In a vibratory feeder, packs of two leaf springs are pressed against slanted blocks by one M8 screw at each end. The piece under the screw's washer is wanted.

Datum: the screw's axis on the pack's outer face; y runs along the leaves toward the plate that carries the block.
- Leaves 20 mm wide, pack 4 mm thick.
- The block behind the pack supports it as far as y = -15.6.
- The leaves end at y = 10. The carrying plate crosses the plane of the pack's outer face at y = 20.5. It stands at 62 degrees to the leaves and falls away outward.
- The washer is 13.5 mm across.
- Each pack passes about 120 N to and fro at 50 Hz.
- The piece must not turn while the screw is tightened, nor work loose afterwards.
- 720 a year.

One screw can't stop a plate from turning, so the carrying plate has to do it. The clamp is a 20 x 34.5 mm rectangle of 5 mm S235, with a 9 mm hole set off-centre. Its heel ends 20.47 mm from the hole, 0.02 mm short of the carrying plate. That gap is nominal: the laser holds only about 0.1 mm, and the hole leaves 0.5 mm of play each way round the screw. The play takes up a heel that is cut long. It also lets a heel corner push the clamp back from the plate, so even a clamp whose heel starts against the plate can turn about 3 degrees before plate and screw hold it. The fitter therefore turns the clamp clockwise by hand until it stops, and only then tightens the screw, which can't drag it any further.

The carrying plate falls away outward, so only the heel's inner edge comes near it. A square-cut edge is enough and needs no bevel.

The toe reaches 14 mm the other way, and 14.9 mm with the clamp pushed back and turned to its stop. That is inside the block's 15.6 mm, so the leaves are never pressed where nothing backs them. The toe's corners have a 2 mm radius.

The whole shape, hole included, comes off the laser. Tumbling takes off the burr before zinc plating.

The part in CadQuery (millimetres):

```python
"""Leaf clamp. Its heel stands on the plate that carries the block, so that it can't turn with the screw."""

import math
import cadquery as cq

SPRING_ROOM = 112
SPRING_LEAN = 28
LEAF_W = 20
LEAF_T = 2
LEAF_HOLES = 88
LEAVES = 2
CLAMP_PLATE_TOE, CLAMP_PLATE_T = 14, 5
CLEAR = {3: 3.4, 4: 4.5, 5: 5.5, 6: 6.6, 8: 9, 10: 11, 12: 13.5}


def sin(degrees):
    return math.sin(math.radians(degrees))


def cos(degrees):
    return math.cos(math.radians(degrees))


PACK_T = LEAVES * LEAF_T

heel = (SPRING_ROOM + PACK_T * sin(SPRING_LEAN)) / 2 / cos(SPRING_LEAN) - LEAF_HOLES / 2 - 0.02

result = (
    cq.Workplane("XY")
    .box(LEAF_W, CLAMP_PLATE_TOE + heel, CLAMP_PLATE_T, centered=(True, False, False))
    .translate((0, -CLAMP_PLATE_TOE, 0))
    .edges("|Z and <Y")
    .fillet(2)
    .cut(cq.Workplane("XY").circle(CLEAR[8] / 2).extrude(CLAMP_PLATE_T))
)
```
